Three of these slide pads sit in each jackshaft pulley of a kart drive, which makes 90,000 a year. Each sits on an aluminium tower, about 6.7 mm wide there from radius 37.7 to 44.4 mm, whose top can be shaped and drilled to suit. It bears upward on a cast aluminium cam ramp between radii of about 39 and 44.3 mm. The ramp is a right-hand helix of 220 mm lead, about 40° at radius 41.2 mm. At rest the pad's middle is 8° up the ramp from its tip; at full shift it has moved 20° further, and the ramp ends 38° from the tip. The ramp presses on each pad with up to 600 N. There is belt dust and no lubricant.

Nylon slides on bare aluminium without grease, so the pad is injection moulded in PA6.

Its bearing face follows the same 220 mm helix as the ramp, so it touches over its whole length. The pad covers 13° of arc, about 12 mm along the slope, and is 6 mm wide, of which some 5.2 mm lies under the ramp. The pressure is 600 / (12 × 5.2), or about 10 MPa, which is modest for nylon. Half the arc is 6.5°, so the pad stays wholly on the ramp at both ends of its movement, from 1.5° to 34.5° past the tip.

The body is an even 2.7 mm thick square to the slope (3.5 mm measured upright), which moulds well, and its underside is parallel to the top. A peg 3 mm thick, slightly tapered for release, drops into the tower. It keeps the pad from sliding along the slope and locates it while the glue sets. As the peg is thicker than the body, it leaves a shallow sink mark in the bearing face above it. Even if that spot of some 9 mm² carries nothing, the pressure is 600 / (62 − 9), or about 11 MPa, which nylon still bears.

CAD program (CadQuery, mm):

```python
"""Cam button."""

from math import cos, radians, sin
import cadquery as cq

LEAD = 220
TIP_AT = 10
TIP_Z = 32.5
BUTTON_AT, BUTTON_ARC, BUTTON_R, BUTTON_W, BUTTON_T = 18, 13, 41.2, 6, 3.5
PEG_D, PEG_L = 3, 6


def polar(r, angle):
    return r * cos(radians(angle)), r * sin(radians(angle))


def ramp_z(angle):
    return TIP_Z + (angle - TIP_AT) * LEAD / 360


def helical(r0, r1, start, end, low, high):
    """A strip along the cam's ramp from angle start to end, between low and high above it."""
    path = cq.Wire.makeHelix(LEAD, ramp_z(end) - ramp_z(start), r0, center=cq.Vector(0, 0, ramp_z(start)))
    return (
        cq.Workplane("XZ")
        .moveTo(r0, ramp_z(start) + low)
        .rect(r1 - r0, high - low, centered=False)
        .sweep(path, isFrenet=True)
        .rotate((0, 0, 0), (0, 0, 1), start)
    )


def button_peg(gap):
    """The peg of a button, or with a gap for glue its cored hole."""
    length = PEG_L + 6 * gap
    foot = cq.Vector(*polar(BUTTON_R, BUTTON_AT), ramp_z(BUTTON_AT) - BUTTON_T / 2 - length)
    return cq.Workplane(obj=cq.Solid.makeCone(PEG_D / 2 - 0.2 + gap, PEG_D / 2 + gap, length, pnt=foot))


button = helical(
    BUTTON_R - BUTTON_W / 2, BUTTON_R + BUTTON_W / 2, BUTTON_AT - BUTTON_ARC / 2, BUTTON_AT + BUTTON_ARC / 2, -BUTTON_T, 0
).union(button_peg(0))

result = button.rotate((0, 0, 0), (0, 0, 1), -BUTTON_AT)
```
